Just before a spray nozzle, air and liquid accelerator must enter a stream of concrete at up to 70 bar. From the face where the feed pipe (89 mm outside, 77 mm bore) is welded on, the room to the nozzle's clamp joint is 145 mm. A loose injection ring, 87.9 mm outside and 70 mm long, is waisted from 8 to 62 mm of its length to spread both fluids; behind the nozzle's collar follows a spigot, 88 mm outside and 25 mm long. The joint's standard clamp grips collars of 106 mm diameter and 9 mm width. Air comes through a 24.8 mm weld spigot, accelerator through a valve whose M10 thread is 10 mm long. Sixty are needed each year.

Everything here is round and on one axis, so the body is turned from S355, which also welds to the pipe.

The bore starts at the pipe's 77 mm, so concrete meets no step at the weld. From 50 mm on it opens to 88 mm for 95 mm: exactly the ring's 70 and the nozzle's 25. The shoulder and the nozzle hold the ring without screws. Before it is drawn out or put in, the accelerator valve must be unscrewed as well as the clamp taken off: the valve's 10 mm thread passes the 9 mm wall and stands 1 mm into the bore, where the ring has only 0.05 mm of room a side.

The outside is 106 mm, the clamp's own diameter. A groove 11 mm wide and 95 mm across leaves the 9 mm collar at the end. Under the groove the wall is thinnest, 3.5 mm; at 70 bar it sees 7 × 88 / (2 × 3.5) = 88 MPa.

Both ports lie 80 mm from the pipe, over the ring's waist, a quarter turn apart: a 25 mm hole for the air spigot and an M10 thread, which the 9 mm wall is thick enough to hold.

CAD program (FreeCAD, mm):

```python
"""Mixing body."""

import FreeCAD as App
import Part
from FreeCAD import Vector

X = Vector(1, 0, 0)
Y = Vector(0, 1, 0)
Z = Vector(0, 0, 1)
COLLAR_D = 106


def turned(*profile):
    """Revolves a profile of (diameter, z) about z."""
    points = [Vector(d / 2, 0, z) for d, z in profile]
    face = Part.Face(Part.makePolygon(points + points[:1]))
    return face.revolve(Vector(0, 0, 0), Z, 360)


MIXER_LONG = 145
AIR_PORT, DOSE_PORT = Vector(-COLLAR_D / 2, 0, 80), Vector(0, COLLAR_D / 2, 80)


def make_mixing_body():
    end = MIXER_LONG
    body = turned((77, 0), (COLLAR_D - 4, 0), (COLLAR_D, 2), (COLLAR_D, end - 20), (95, end - 20), (95, end - 9), (COLLAR_D, end - 9), (COLLAR_D, end), (88, end), (88, end - 95), (77, end - 95))
    air_hole = Part.makeCylinder(25 / 2, 14, AIR_PORT, X)
    dose_hole = Part.makeCylinder(10 / 2, 10, DOSE_PORT, -Y)
    return body.cut(air_hole).cut(dose_hole)


result = make_mixing_body()
Part.show(result)
```
